Please design the vertical shaft that carries a quadcopter's propeller. Heights are from its lower end.

- Gear: a plastic hub with a 1.72 mm bore, from 0 to 5.2 mm, pressed on to stay.
- Washer: 2.2 mm bore, 0.3 mm thick, on top of the hub.
- Bushes: oil-filled bronze, 2 mm bore, 4 mm outside, at 5.7 to 8.7 mm and 28.7 to 31.7 mm. The shaft must not drop through the upper one.
- Propeller: underside at 32 mm, with a hexagonal socket 3.34 mm across flats and 4.5 mm deep. An M1.6 × 4 screw enters from above through a 1 mm web.

It runs at up to 6,600 rpm with 0.42 N of lift and 4.2 mN m, or 12.7 mN m if the blade is blocked. Dust and damp are likely. The programme takes 400,000 a year.

At 400,000 a year, turning a hexagon and shank from bar wastes time and metal. Low-carbon C10C wire is cold headed instead, then knurled, drilled, tapped, ground and nickel plated against damp.

The head is a hexagon 3.2 mm across flats and 4.8 mm long. It keys the propeller, so the screw only holds it down. The underside of the head rests on the upper bush and stops the shaft from dropping. The M1.6 hole is drilled 4.2 mm deep and stays within the head.

The journal is 1.96 mm, for 0.04 mm of running clearance. The foot is knurled at 1.8 mm over 5.2 mm, which gives 0.08 mm of interference in the gear, and its end is chamfered to start the press. With a blocked blade, the shear stress at the foot is 16 × 12.7 / (π × 1.8³) = 11 N/mm², which is low for this steel.

CAD program (FreeCAD, mm):

```python
"""Rotor shaft. Knurled at its foot for the gear; its hexagon head keys the propeller and is tapped M1.6."""

import math
import FreeCAD as App
import Part
from FreeCAD import Vector

SHAFT_Z = 52
SHOULDER_Z = 83.7
JOURNAL_D, KNURL_D, KNURL_LONG = 1.96, 1.8, 5.2
HEX_AF, HEX_LONG = 3.2, 4.8
PROP_SCREW_D, PROP_TAP_D, PROP_TAP, PROP_DRILL = 1.6, 1.25, 3.6, 4.2  # M1.6


def bore(d, z0, z1):
    return Part.makeCylinder(d / 2, z1 - z0, Vector(0, 0, z0))


shoulder = SHOULDER_Z - SHAFT_Z
top = shoulder + HEX_LONG

foot = Part.makeCone(KNURL_D / 2 - 0.2, KNURL_D / 2, 0.3)
knurl = bore(KNURL_D, 0.3, KNURL_LONG)
step = Part.makeCone(KNURL_D / 2, JOURNAL_D / 2, 0.2, Vector(0, 0, KNURL_LONG))
journal = bore(JOURNAL_D, KNURL_LONG + 0.2, shoulder)

corner = HEX_AF / 2 / math.cos(math.radians(30))
points = [Vector(corner * math.cos(math.radians(60 * i)), corner * math.sin(math.radians(60 * i)), shoulder) for i in range(6)]
head = Part.Face(Part.makePolygon(points + points[:1])).extrude(Vector(0, 0, HEX_LONG))

shaft = foot.multiFuse([knurl, step, journal, head]).removeSplitter()
shaft = shaft.cut(bore(PROP_SCREW_D, top - PROP_TAP, top))
shaft = shaft.cut(bore(PROP_TAP_D, top - PROP_DRILL, top))
point_long = 0.3 * PROP_TAP_D
shaft = shaft.cut(Part.makeCone(0, PROP_TAP_D / 2, point_long, Vector(0, 0, top - PROP_DRILL - point_long)))

result = shaft.removeSplitter()
Part.show(result)
```
